Two parallel air vanes in an air conditioner's outlet must turn together when the user moves one of them. A link joins their pins.

- Vane pivots are 64 mm apart. Each vane has a pin 12.5 mm behind its pivot.
- Pins: 3.4 mm in diameter, with a 4.2 mm barb that starts 3 mm above the shoulder the link rests on.
- The link is pushed over the barbs by hand and must then stay on.
- Swing: 30° to each side.
- Each vane, 2 mm thick, has a notch round its pin: 10 mm high, with its front edge 6 mm ahead of the pin's axis.
- Cold, damp air, no lubrication.
- Two per unit: 400,000 a year.

The eyes must open over a barb and then run dry on the pins, which suits acetal. The link is a flat moulding, 2.8 mm thick, so it keeps 0.2 mm of play under the barbs.

Two 3.6 mm eyes stand 64 mm apart, equal to the pivots' spacing, so the vanes stay parallel. A slit 36 mm long and 1.2 mm wide runs through each eye. The barb, 2.1 mm in radius, meets the corners between slit and eye first. These lie 1.7 mm along the link from the eye's centre and 0.6 mm off its middle line, so each side must open √(2.1² - 1.7²) - 0.6 = 0.63 mm. With 18 mm slits in a link 8 mm wide, the sides would be 3.4 mm wide. As a beam held at both ends, each would then have a strain of about 12 x 0.63 x 3.4 / 18² = 7.9%. Acetal takes about 6% in a single push, so the eyes could crack or stay spread. With a modulus of 2,800 N/mm², each side would also resist with about 16 x 2,800 x 2.8 x 3.4³ x 0.63 / 18³ = 530 N, far too much for a push by hand. So the slits are 36 mm long, and the link is 106 mm long and 6 mm wide. The sides are then 2.4 mm wide. This brings the strain down to about 12 x 0.63 x 2.4 / 36² = 1.4%. Where the eye thins them to 1.2 mm, the same moment would give 4 x 1.4 = 5.6%, still under 6%, and the thin part's own give lowers it further. The force falls to 16 x 2,800 x 2.8 x 2.4³ x 0.63 / 36³ = 23 N a side. On the barb's 24° cone, with friction of 0.2 and contact at the corners, the push is about 2 x 23 x tan 35° / 0.59 = 55 N, which a hand can give. At full swing the longer link still clears the outlet's sides by over 4 mm.

At 30° the notch's front edge comes to about 4.7 mm from the link's middle line, which leaves 1.7 mm beside its 3 mm half-width. The 106 mm length leaves 3 mm of solid material beyond each slit.

The part in FreeCAD (millimetres):

```python
"""Vane link."""

import FreeCAD as App
import Part
from FreeCAD import Vector

OUTLET_X = (-188, 68)
BAYS = 4
BAY = (OUTLET_X[1] - OUTLET_X[0]) / BAYS
LINK_T = 2.8
LINK_PIN = 3.4
LINK_SLIT = 36
LINK_W = 6


def slot(length, width, height, x=0, z=0):
    r = width / 2
    a = length / 2 - r
    edges = [
        Part.LineSegment(Vector(x - a, -r, z), Vector(x + a, -r, z)),
        Part.Arc(Vector(x + a, -r, z), Vector(x + a + r, 0, z), Vector(x + a, r, z)),
        Part.LineSegment(Vector(x + a, r, z), Vector(x - a, r, z)),
        Part.Arc(Vector(x - a, r, z), Vector(x - a - r, 0, z), Vector(x - a, -r, z)),
    ]
    wire = Part.Wire([e.toShape() for e in edges])
    return Part.Face(wire).extrude(Vector(0, 0, height))


link = slot(BAY + LINK_SLIT + LINK_W, LINK_W, LINK_T)
for x in (-BAY / 2, BAY / 2):
    link = link.cut(Part.makeCylinder((LINK_PIN + 0.2) / 2, LINK_T + 2, Vector(x, 0, -1)))
    link = link.cut(slot(LINK_SLIT, 1.2, LINK_T + 2, x, -1))  # lets the eye open over the barb

result = link.removeSplitter()
Part.show(result)
```
